This is the upright of the lower half of a robot column. It is welded between a foot plate 25.4 mm thick and a head plate 38.1 mm thick, and the finished section is 835.5 mm high. The head plate measures 700 × 790 mm, and the weld must fit under it. Both plates have a 400 mm hole in the middle, and their M20 screws stand at least 401 mm from the axis.

With the robot stretched out, a steady 5.6 kN m bends the column. This piece's share of the tilt may move a weld 3.25 m away by 0.1 mm at most. The hardest swing brings 26 kN m. The section can't be machined after welding. We build 200 columns a year.

Stiffness decides this tube, not strength. At 635 mm outside with a 12.7 mm wall, its second moment of area is 1.2 × 10⁹ mm⁴. Under 5.6 kN m, the 772 mm length tilts by 0.017 mrad, which is 0.06 mm at the weld. A 320 mm tube of the same wall would give about 0.46 mm and fail. Even 26 kN m stresses the chosen tube to only 7 MPa.

The diameter leaves 32 mm on each side under the 700 mm head plate for the fillet weld, and stays well inside the screws.

It is S235 pipe, sawn to 835.5 − 25.4 − 38.1 = 772 mm. The saw cuts must be square, because nothing is faced later; shims take up what error remains. The ends stay plain for fillet welds.

CAD program (FreeCAD, mm):

```python
"""Lower column tube."""

import FreeCAD as App
import Part
from FreeCAD import Vector

COLUMN_D = 635
COLUMN_WALL = 12.7
COLUMN_TUBES = (772, 840)

length = COLUMN_TUBES[0]

outside = Part.makeCylinder(COLUMN_D / 2, length)
bore = Part.makeCylinder(COLUMN_D / 2 - COLUMN_WALL, length)

result = outside.cut(bore)
Part.show(result)
```
